Six contacts of a hot-plug 48 V module need a housing that holds them, guides the shelf's socket and takes 150 N at parting. With y forward from the case's rear face, v down from the plug's middle and h out from the board, two 7.2 mm power pins lie at v=±11.75, h=9.5, with 9 mm shanks from y=23 and a groove at y=26-28; 1.6 mm pins at v=-0.8 and 5, h=6, bend into the board at y=26, and 1.0 mm pins at v=0.4 and 4.2, h=14, at y=30. The socket fits a 34.8 x 15.8 mm mouth with 2.4 mm half-round keys at v=±6.5, h=17.4 and meets the first tip at y=5.5; the 2 mm board begins at y=6, capacitors stand beyond v=±20.6 up to y=26, M3 points lie at y=31, v=±23.5, bars are soldered to the power pins at 250 °C from y=38; 10,000 a year.

Soldering the bars decides the material: the housing has to hold the power pins while they are at 250 °C. I mould it over all six contacts in PPS with 40% glass, which melts at 280 °C.

The mouth starts at y = 2.6 mm and has a 0.8 mm chamfer. The socket is thus centred by y = 3.4 mm, 2.1 mm before it meets the first pin. Behind the 3 mm floor, a tube round each power pin runs to y = 35.5 mm. Its plastic fills the pin's groove and locks the pin in both directions. Two ribs enclose the bends of the small pins, so that mating doesn't push on their solder joints.

Two feet, 3 mm thick, lead the load to the M3 points, 75 N each if they share it evenly. They begin at y = 27 mm, just clear of the capacitors. An apron 3 mm deep covers the board's 2 mm edge.

The part in build123d (millimetres):

```python
"""Output housing. x runs forward from the case's rear face, y down from the plug's middle, z out from the board: the brief's y, v and h."""

import math
from build123d import *

M3_CLEAR = 3.4
BOARD_T = 2.0
LEAD_OUT = 1.5
LEAD_L = BOARD_T + LEAD_OUT
WIRE_BEND = 1.2  # radius of a bent contact or lead, in diameters
APRON_T = 2.5
CONTACT_COVER = 0.9  # the housing is moulded over its contacts; a rib round each bend takes the mating force
PLUG_W = 38
PLUG_H = 19
PLUG_R = 5
PLUG_WALL = 1.6
PLUG_LIP = 3
PLUG_Y, PLUG_FLOOR, PLUG_TUBE_Y, PLUG_TUBE_WALL, PLUG_LEAD_IN = (2.6, 23), 3, 35.5, 1.5, 0.8
PLUG_EAR_Y, PLUG_EAR_U, PLUG_EAR_W, FOOT_T = 31, 23.5, 8.5, 3
POWER_PIN, POWER_PITCH, POWER_TIP, POWER_SHANK, POWER_NOSE = 7.2, 23.5, 9, 9, 0.6
PLUG_KEY, PLUG_KEY_PITCH = 2.4, 13
PLUS_END, MINUS_END, POWER_EDGE = 38, 48, 0.3  # the shoulders that the bars bear on
POWER_GROOVE = (26, 28)
POWER_TAIL = 3.8
PRECHARGE_PIN = dict(d=1.6, tip=5.5, leg=26, high=6, nose=0.4)  # it charges the 31 uF at the module's output through 2.3 Ohm, a time constant of 0.07 ms; at 0.5 m/s it leads the power pins by 7 ms
DATA_PIN = dict(d=1.0, tip=12, leg=30, high=14, nose=0.2)
PRECHARGE_AT, DATA_AT = (-0.8, 5), (0.4, 4.2)  # below the plug's middle
SPARE_WAYS = [(-3, 12), (-5, 12)]
DRAFT = 1
EDGE_R = 0.8
ROOT_R = 0.5


def row(count, pitch, y=0):
    return [((k - (count - 1) / 2) * pitch, y) for k in range(count)]


CUT = Mode.SUBTRACT


def facing(at, way):
    return Plane(at, z_dir=way).location


def turned(*profile):
    """A body of revolution about z, from (radius, z) corners."""
    with BuildPart() as body:
        with BuildSketch(Plane.XZ):
            Polygon(*profile, align=None)
        revolve(axis=Axis.Z)
    return body.part


def pocket(mouth, depth, draft, floor_radius=ROOT_R):
    """The room of a moulded pocket: drafted from its mouth, and rounded at its floor."""
    inward = Axis((0, 0, 0), mouth.faces()[0].normal_at())
    with BuildPart() as room:
        extrude(mouth, amount=depth, taper=draft)
        fillet(room.edges().group_by(inward, tol_digits=3)[-1], floor_radius)
    return room.part


def angled_pin(d, tip, leg, high, nose):
    """A wire contact that points to the rear and is bent down into the board."""
    with BuildPart() as pin:
        with BuildLine(Plane.XZ):
            FilletPolyline((tip, high), (leg, high), (leg, -LEAD_L), radius=WIRE_BEND * d)
        with BuildSketch(Plane.YZ.offset(tip)):
            with Locations((0, high)):
                Circle(d / 2)
        sweep()
        chamfer(pin.edges().sort_by(Axis.X)[0], nose)
    return pin.part


def housing_foot(heel, toe, root, end):
    """It leads a moulding's load into a standoff of the case, past board and solder joints."""
    lean = (toe - heel) / 2 * math.tan(math.radians(DRAFT / 2))
    with BuildPart() as foot:
        with BuildSketch(Plane.XZ.offset(-root)):
            Polygon((heel, 0), (toe, 0), (toe, FOOT_T - lean), (heel, FOOT_T + lean), align=None)
        extrude(amount=root - end)
    return foot.part


def contact_rib(root, pins):
    """It encloses the bends of one column of contacts behind a housing's floor. pins: the sizes of each, and its place across."""
    left, right = (side * max(side * at + pin["d"] / 2 + CONTACT_COVER for pin, at in pins) for side in (-1, 1))
    top, end = (max(pin[size] + pin["d"] / 2 + 2 * CONTACT_COVER for pin, _ in pins) for size in ("high", "leg"))
    with BuildPart() as rib:
        with BuildSketch(Plane.YZ.offset(root)):
            with Locations((left, CONTACT_COVER)):
                RectangleRounded(right - left, top - CONTACT_COVER, CONTACT_COVER, align=Align.MIN)
        extrude(amount=end - root, taper=DRAFT / 2)
    return rib.part


def plug_contacts():
    power = [facing((0, *at), (1, 0, 0)) * power_pin(end) for at, end in zip(row(2, POWER_PITCH, PLUG_H / 2), (PLUS_END, MINUS_END))]
    return power + [Pos(0, at) * angled_pin(**pin) for pin, ways in ((PRECHARGE_PIN, PRECHARGE_AT), (DATA_PIN, DATA_AT)) for at in ways]


def power_pin(end):
    """Along z from the rear face; a groove locks it in the housing both ways, and the bar sits on its tail."""
    floor, r, shank, (near, far), tail = PLUG_Y[1], POWER_PIN / 2, POWER_SHANK / 2, POWER_GROOVE, end + POWER_TAIL
    with BuildPart() as pin:
        add(turned((0, POWER_TIP), (r, POWER_TIP), (r, floor), (shank, floor), (shank, near), (r, near), (r, far), (shank, far), (shank, end), (r, end), (r, tail), (0, tail)))
        fillet(pin.edges().sort_by(Axis.Z)[0], POWER_NOSE)
        chamfer(pin.edges().sort_by(Axis.Z)[-1], POWER_EDGE)
    return pin.part


mouth, back = PLUG_Y
poles = row(2, POWER_PITCH, PLUG_H / 2)
heel = PLUG_TUBE_Y - PLUG_EAR_W
contacts = plug_contacts()
with BuildPart() as housing:
    with BuildSketch(Plane.YZ.offset(mouth)):
        RectangleRounded(PLUG_W, PLUG_H, PLUG_R, align=(Align.CENTER, Align.MIN))
    extrude(amount=back - mouth, taper=DRAFT / 2)
    with BuildSketch(Plane.YZ.offset(mouth)):  # an apron covers the board's edge
        with Locations((0, -PLUG_LIP)):
            RectangleRounded(PLUG_W, PLUG_H + PLUG_LIP, 1, align=(Align.CENTER, Align.MIN))
    extrude(amount=APRON_T)
    with BuildSketch(Plane.YZ.offset(back)):
        with Locations(poles):
            Circle(POWER_SHANK / 2 + PLUG_TUBE_WALL)
    extrude(amount=PLUG_TUBE_Y - back, taper=DRAFT / 2)
    fillet(housing.edges(Select.LAST).group_by(Axis.X)[0], ROOT_R)
    for side in (1, -1):
        add(housing_foot(heel, PLUG_TUBE_Y, side * (POWER_PITCH / 2 - PLUG_WALL), side * (PLUG_EAR_U + PLUG_EAR_W / 2)))
        with BuildSketch(Plane.YZ.offset(heel)):
            with Locations((side * POWER_PITCH / 2, FOOT_T / 2)):
                Rectangle(FOOT_T, PLUG_H / 3, align=(Align.CENTER, Align.MIN))
        extrude(amount=PLUG_EAR_W, taper=DRAFT / 2)
        with Locations((PLUG_EAR_Y, side * PLUG_EAR_U)):
            Hole(M3_CLEAR / 2)
    with BuildSketch(Plane.YZ.offset(mouth), mode=Mode.PRIVATE) as shroud:
        with Locations((0, PLUG_H / 2)):
            RectangleRounded(PLUG_W - 2 * PLUG_WALL, PLUG_H - 2 * PLUG_WALL, PLUG_R - PLUG_WALL)
        with Locations(row(2, PLUG_KEY_PITCH, PLUG_H - PLUG_WALL)):  # two ribs key the plug
            Circle(PLUG_KEY / 2, mode=CUT)
        fillet([v for v in shroud.vertices().group_by(Axis.Y)[-1] if abs(v.X) < PLUG_KEY_PITCH], EDGE_R)
    add(pocket(shroud.sketch, back - mouth - PLUG_FLOOR, DRAFT / 2), mode=CUT)
    with BuildSketch(Plane.YZ.offset(mouth)):  # the lead-in centres the socket before any pin meets it
        with Locations((0, PLUG_H / 2)):
            rim = PLUG_WALL - PLUG_LEAD_IN
            RectangleRounded(PLUG_W - 2 * rim, PLUG_H - 2 * rim, PLUG_R - rim)
    extrude(amount=PLUG_LEAD_IN + PLUG_KEY, taper=45, mode=CUT)
    add([contact_rib(back, [(PRECHARGE_PIN, low), (DATA_PIN, high)]) for low, high in zip(PRECHARGE_AT, DATA_AT)])
    with BuildSketch(Plane.YZ.offset(back - PLUG_FLOOR)):
        with Locations(SPARE_WAYS):
            Circle(DATA_PIN["d"] / 2)
    extrude(amount=PLUG_FLOOR / 2, mode=CUT)
    add(contacts, mode=CUT)

result = housing.part
```
